At the end of a robot's upper arm a cross pin, 18 mm in diameter, lies in a hollow saddle. A hidden link inside both must hold the pin there and draw it tight. Distances run inward along the arm from the pin's axis.

- Hole in the arm: 8.02 mm, from 8.1 to 20.5 mm.
- Hole in the pin: 8.02 mm, in line with it, ending 4.2 mm beyond the axis.
- An M5 screw with a 90° cone point enters the arm at 15.6 mm, square to the hole. A second enters the pin on its axis, from the opposite side.
- Tightening the second must pull the pin into its saddle.
- Load at the pin: 290 N in any direction square to it, when the drive stalls.
- It must come apart for repair.
- 600 a year.

Two cone points have to grip a rod only 8 mm thick, so it is alloy steel, turned from bar and blackened. Both grooves are cut in one chucking, since their spacing does the work.

The tenon is 24 mm long and has two 90° V grooves, 15.2 mm apart. With the arm's screw centred in one, the other lies 0.4 mm inward of the pin's axis. The second screw therefore bears on that groove's outer flank and draws the pin into the saddle.

The grooves run all round, so the tenon needs no turning to line up. They are also symmetrical, so either end can go in first.

Each root is 5 mm across: 290 N of pull gives 290 / 19.6 = 15 MPa. Tightening asks more: at 4 N m an M5 screw presses with about 4 kN, and the 45° flank turns at most as much into pull, 4000 / 19.6 = 204 MPa. At the saddle the full 8 mm carries the bending, 290 × 8.1 / 50 = 47 MPa. The bending fades toward the tenon's inner end, 20 mm in, but the inner root, which begins at 15.1 mm, still takes 290 × 8.1 × (4.9 / 11.9) / 12.3 = 79 MPa. Together that root sees about 300 MPa, a third of the 900 MPa at which 42CrMo4, quenched and tempered, yields. Chamfers of 0.4 mm lead it into both holes.

The model, in OpenSCAD:

```openscad
// Elbow tenon. It lies along z, with its middle at the origin, 8 mm inward of the pin's axis.

$fn = 96;

SIDES = [-1, 1];
LEAD_IN = 0.4;
TENON_D = 8;
TENON_L = 24;
NOTCH_Z = 7.6;
NOTCH_APEX = 2;
NOTCH_ROOT = 2.5;

module tenon_profile() {
    r = TENON_D / 2;
    end = TENON_L / 2;
    notches = [
        for (s = SIDES, p = [[r, -1], [NOTCH_ROOT, -1], [NOTCH_ROOT, 1], [r, 1]])
            [p[0], s * NOTCH_Z + p[1] * (p[0] - NOTCH_APEX)]
    ];
    polygon(concat(
        [[0, -end], [r - LEAD_IN, -end], [r, LEAD_IN - end]],
        notches,
        [[r, end - LEAD_IN], [r - LEAD_IN, end], [0, end]]
    ));
}

rotate_extrude()
    tenon_profile();
```
